Design the front half of a robot's outer wall: the front, the left side and both front corners. Datum: the robot's centre on the floor, x left, y back, mm.

- Deck: 470 × 540, corner radius 100, flush outside, underside at z 258.5. M3 screws from above at (226, ±17), (226, ±132), (±105, -261).
- Base plate: top at z 32. M4 screws from below at (222, ±118), (±75, -257).
- Rear half: joins at upright seams, on the right at y -170 and on the left at y 170. The joint must not show.
- Front corner recesses, 85 × 85: their floors rest on your wall at z 234.
- Openings: camera 48 × 52 at z 185, front centre; light 200 × 16 at z 212, left centre; wheel arch 142 × 18 at the bottom, left centre.
- Cable ties: left (y ±91, z 137), front (x 0, z 130).

It takes knocks but no payload. 200 a year.

The seams must vanish, so the wall is sheet steel that can be welded, ground flush and powder coated: DC01, 1 mm. It is one laser-cut strip, about 259 mm high where both edges have a flange and 226.5 mm once these are folded, with both corners rolled to 100 mm outside. No press tool is needed, which suits 200 a year.

Screws need something level to hold, so six flanges turn inward. Two at the top, 300 and 256 mm long and 16 mm deep, carry the deck. Four feet, 50 mm long and 20 mm deep, stand on the base plate. All lie on the straight walls, since a brake can't fold a curved edge, and a 1 mm relief slot at each end keeps the bend from tearing the wall. Their holes, 4.2 and 5.4 mm, take pressed-in M3 and M4 nuts, as 1 mm sheet is too thin to tap.

At the corners the top edge is cut down to z 234 for the recess floors. The openings, the paired tie slots and two narrow slits near the camera come from the same laser cut.

The part in CadQuery (millimetres):

```python
"""Front shell."""

import math
import cadquery as cq

WIDTH, LENGTH, CORNER_R = 470, 540, 100
SKIRT_Z, DECK_Z = 32, 260
SHELL_T, DECK_T, THIN_BEND_R = 1, 1.5, 1  # sheet gauges
DECK_UNDER = DECK_Z - DECK_T
RECESS = 85
RECESS_DEPTH = 25
RECESS_UNDER = DECK_Z - RECESS_DEPTH - SHELL_T
CORNER_X, CORNER_Y = WIDTH / 2 - CORNER_R, LENGTH / 2 - CORNER_R
ARCH_LOW, ARCH_TOP, ARCH_H, ARCH_R = 142, 128, 18, 6
WINDOW_W, WINDOW_H, CAMERA_Z = 48, 52, 185
SLIT_X, SLIT_Z, SLIT_L, SLIT_W = 57, 229, 20, 2
LIGHT_L = 200
LIGHT_H = 16
LIGHT_Z = 212
TIE_SLOT_L, TIE_SLOT_W, TIE_SLOT_GAP = 14, 1.5, 5  # pairs of slots for cable ties
TIE_SIDE_Y = 91
TIE_SIDE_Z = 137
TIE_FRONT_Z = 130
SCREW_INSET, SIDE_SCREW_YS, FRONT_SCREW_X = 9, (-132, -17, 17, 132), 105
LIP, SIDE_LIP_L, END_LIP_L = 16, 300, 256  # flanges under the deck
FOOT, FOOT_L, FOOT_INSET, FOOT_END_X, FOOT_SIDE_Y = 20, 50, 13, 75, 118  # flanges on the base plate
RELIEF = THIN_BEND_R + 2 * SHELL_T  # a nick in the wall's edge at each end of a flange
CLINCH = {3: (4.2, 6.3, 1.5), 4: (5.4, 7.9, 2)}  # hole, body, height
DIAGONAL = math.sqrt(0.5)


def both(value):
    return (value, -value)


def grid(xs, ys):
    return [(x, y) for x in xs for y in ys]


def level(z):
    return cq.Workplane("XY", origin=(0, 0, z))


def tie_slots(points):
    return [(u, v + step) for u, v in points for step in both(TIE_SLOT_GAP / 2)]


FOOT_SCREWS = grid([WIDTH / 2 - FOOT_INSET], both(FOOT_SIDE_Y)) + grid(both(FOOT_END_X), [FOOT_INSET - LENGTH / 2])
EDGE_SCREWS = grid([WIDTH / 2 - SCREW_INSET], SIDE_SCREW_YS) + grid(both(FRONT_SCREW_X), [SCREW_INSET - LENGTH / 2])


def turn_in(body, edge, length, depth):
    """Bends a flange in from a wall's edge. The place lies on that edge, outside; x points out, and z away from the wall."""
    bend = THIN_BEND_R + SHELL_T
    notch = (
        cq.Workplane("YZ")
        .rect(length, 2 * bend)
        .extrude(-SHELL_T)
    )
    nicks = (
        cq.Workplane("YZ")
        .pushPoints(grid(both((length + SHELL_T) / 2), [0]))
        .slot2D(2 * RELIEF, SHELL_T, 90)
        .extrude(-SHELL_T)
    )
    outer, inner = bend * (1 - DIAGONAL), bend - THIN_BEND_R * DIAGONAL
    flange = (
        cq.Workplane("XZ")
        .moveTo(0, -bend)
        .threePointArc((-outer, -outer), (-bend, 0))
        .lineTo(-depth, 0)
        .lineTo(-depth, -SHELL_T)
        .lineTo(-bend, -SHELL_T)
        .threePointArc((-inner, -inner), (-SHELL_T, -bend))
        .close()
        .extrude(length / 2, both=True)
    )
    cutter = notch.union(nicks)
    return body.cut(cq.Workplane(obj=cutter.val().moved(edge))).union(cq.Workplane(obj=flange.val().moved(edge)))


past = CORNER_R - RECESS
reach = math.sqrt(CORNER_R ** 2 - past ** 2)
side = cq.Workplane("YZ", origin=(WIDTH / 2, 0, 0))
end = cq.Workplane("XZ", origin=(0, -LENGTH / 2, 0))

inner_r = CORNER_R - SHELL_T
outer_mid, inner_mid = CORNER_R * DIAGONAL, inner_r * DIAGONAL
shell = (
    level(SKIRT_Z)
    .moveTo(-WIDTH / 2, -CORNER_Y)
    .threePointArc((-CORNER_X - outer_mid, -CORNER_Y - outer_mid), (-CORNER_X, -LENGTH / 2))
    .lineTo(CORNER_X, -LENGTH / 2)
    .threePointArc((CORNER_X + outer_mid, -CORNER_Y - outer_mid), (WIDTH / 2, -CORNER_Y))
    .lineTo(WIDTH / 2, CORNER_Y)
    .lineTo(WIDTH / 2 - SHELL_T, CORNER_Y)
    .lineTo(WIDTH / 2 - SHELL_T, -CORNER_Y)
    .threePointArc((CORNER_X + inner_mid, -CORNER_Y - inner_mid), (CORNER_X, SHELL_T - LENGTH / 2))
    .lineTo(-CORNER_X, SHELL_T - LENGTH / 2)
    .threePointArc((-CORNER_X - inner_mid, -CORNER_Y - inner_mid), (SHELL_T - WIDTH / 2, -CORNER_Y))
    .close()
    .extrude(DECK_UNDER - SKIRT_Z)
)

# corner recesses, cut square to the sheet
for s in both(1):
    wedge = [(0, 0), (2 * past, -2 * reach), (2 * reach, -2 * past)]
    recess = (
        level(RECESS_UNDER)
        .polyline([(s * (CORNER_X + u), v - CORNER_Y) for u, v in wedge])
        .close()
        .extrude(RECESS_DEPTH + SHELL_T)
    )
    shell = shell.cut(recess)

arch = (
    side.polyline([
        (-ARCH_LOW / 2, SKIRT_Z),
        (ARCH_LOW / 2, SKIRT_Z),
        (ARCH_TOP / 2, SKIRT_Z + ARCH_H),
        (-ARCH_TOP / 2, SKIRT_Z + ARCH_H),
    ])
    .close()
    .extrude(-SHELL_T)
    .edges("|X and >Z")
    .fillet(ARCH_R)
)
shell = shell.cut(arch)

for angle, out, lip_l, foot_at in ((0, WIDTH / 2, SIDE_LIP_L, FOOT_SIDE_Y), (-90, LENGTH / 2, END_LIP_L, FOOT_END_X)):
    wall = cq.Location((0, 0, 0), (0, 0, 1), angle)
    shell = turn_in(shell, wall * cq.Location((out, 0, DECK_UNDER)), lip_l, LIP)
    for along in both(foot_at):
        shell = turn_in(shell, wall * cq.Location((out, along, SKIRT_Z), (1, 0, 0), 180), FOOT_L, FOOT)

shell = (
    shell.copyWorkplane(level(DECK_UNDER))
    .pushPoints(EDGE_SCREWS)
    .circle(CLINCH[3][0] / 2)
    .cutBlind(-SHELL_T)
    .copyWorkplane(level(SKIRT_Z + SHELL_T))
    .pushPoints(FOOT_SCREWS)
    .circle(CLINCH[4][0] / 2)
    .cutBlind(-SHELL_T)
)
shell = (
    shell.copyWorkplane(side)
    .pushPoints([(0, LIGHT_Z)])
    .slot2D(LIGHT_L, LIGHT_H)
    .cutBlind(-SHELL_T)
    .pushPoints(tie_slots(grid(both(TIE_SIDE_Y), [TIE_SIDE_Z])))
    .slot2D(TIE_SLOT_L, TIE_SLOT_W)
    .cutBlind(-SHELL_T)
)

window = (
    end.pushPoints([(0, CAMERA_Z)])
    .rect(WINDOW_W, WINDOW_H)
    .extrude(-SHELL_T)
    .edges("|Y")
    .fillet(1)
)
shell = (
    shell.cut(window)
    .copyWorkplane(end)
    .pushPoints(grid(both(SLIT_X), [SLIT_Z]))
    .slot2D(SLIT_L, SLIT_W, 90)
    .cutBlind(-SHELL_T)
    .pushPoints(tie_slots([(0, TIE_FRONT_Z)]))
    .slot2D(TIE_SLOT_L, TIE_SLOT_W)
    .cutBlind(-SHELL_T)
)

result = shell
```
